This is the axle for the ceiling pulleys of a clothes airer, four per airer and 80,000 a year. The customer first screws an empty steel fork to the ceiling, then puts in the pulley wheel and this axle, working overhead with fingers and pliers. It must come out again the same way.

The fork's cheeks are 1.21 mm thick and 12 mm apart. One has a 5.5 mm hole, the other a 4.2 mm hole on the same axis. The wheel is 11.2 mm wide with a 5.5 mm bore, and must turn freely even if somebody squeezes the fork. The wheel loads the axle with up to 240 N. Allow no more than 5 mm outside either cheek. The room is steamy.

The two hole sizes suit a stepped pin, but its shoulder would stop only the second cheek. The first cheek's 5.5 mm hole could slide inwards along a 5.3 mm shank, and a squeeze could take up the wheel's 0.8 mm of side play and bind it. So this pin is straight, with a spacer tube round it, and still goes in from one side only. It is cold headed from mild steel and zinc plated against the steam.

A 7.5 mm head, 1 mm thick, stops on the first cheek. The 4 mm shank runs 14.62 mm from head to groove, through a 4.2 mm hole in each cheek.

Behind the second cheek a rolled groove, 3.2 mm in diameter and 0.65 mm wide, takes a standard E-clip, which pliers push on and off. There is 0.2 mm of end play before the groove and 1.2 mm of metal after it.

Taking the whole 240 N at mid-span, with no help from the tube, the bending stress is 240 x 13.2 / 4 / 6.28 mm³ = 126 MPa, which mild steel carries.

The tube is a separate piece, one with each pin: zinc-plated steel, 5.3 mm outside, 4.3 mm bore and 11.9 mm long. It sits on the pin inside the wheel and holds both cheeks apart, so that a squeeze still leaves the wheel 11.9 - 11.2 = 0.7 mm of side play.

The tube would slip through a 5.5 mm hole, so the fork's designer is asked to make the ceiling fork's 5.5 mm hole 4.2 mm. The airer's wall pulleys use the same fork with 5.3 mm rivets, so their forks must keep the 5.5 mm hole, and the ceiling fork becomes a piece of its own.

The part in FreeCAD (millimetres):

```python
"""Sheave pin."""

import FreeCAD as App
import Part
from FreeCAD import Vector

PLAY = 0.2  # running fits, off the shaft
EDGE = 0.5
YOKE_GAP = 12
RIVET_HEAD = 7.5
RIVET_HEAD_H = 1
YOKE_T = 1.21
PIN_HOLE = 4.2  # in both cheeks of the ceiling yoke
CLIP_GROOVE = 3.2
CLIP_GROOVE_W = 0.65
CLIP_EDGE = 1.2
END_PLAY = 0.2
YOKE_OUT = YOKE_GAP + 2 * YOKE_T

# A ceiling yoke is aimed and screwed tight first; its sheave then goes in on this pin, behind an E-clip
# A spacer tube between pin and sheave keeps the cheeks apart
shank = PIN_HOLE - PLAY
bottom = -YOKE_OUT - RIVET_HEAD_H
top = END_PLAY + CLIP_GROOVE_W + CLIP_EDGE
pin = Part.makeCylinder(RIVET_HEAD / 2, RIVET_HEAD_H, Vector(0, 0, bottom)).multiFuse([
    Part.makeCylinder(shank / 2, YOKE_OUT + END_PLAY, Vector(0, 0, -YOKE_OUT)),
    Part.makeCylinder(CLIP_GROOVE / 2, CLIP_GROOVE_W, Vector(0, 0, END_PLAY)),
    Part.makeCylinder(shank / 2, CLIP_EDGE, Vector(0, 0, END_PLAY + CLIP_GROOVE_W)),
])
rims = [e for e in pin.Edges
        if min(abs(e.CenterOfMass.z - bottom), abs(e.CenterOfMass.z - top)) < 1e-4]
pin = pin.makeFillet(EDGE, rims)

result = pin
Part.show(result)
```
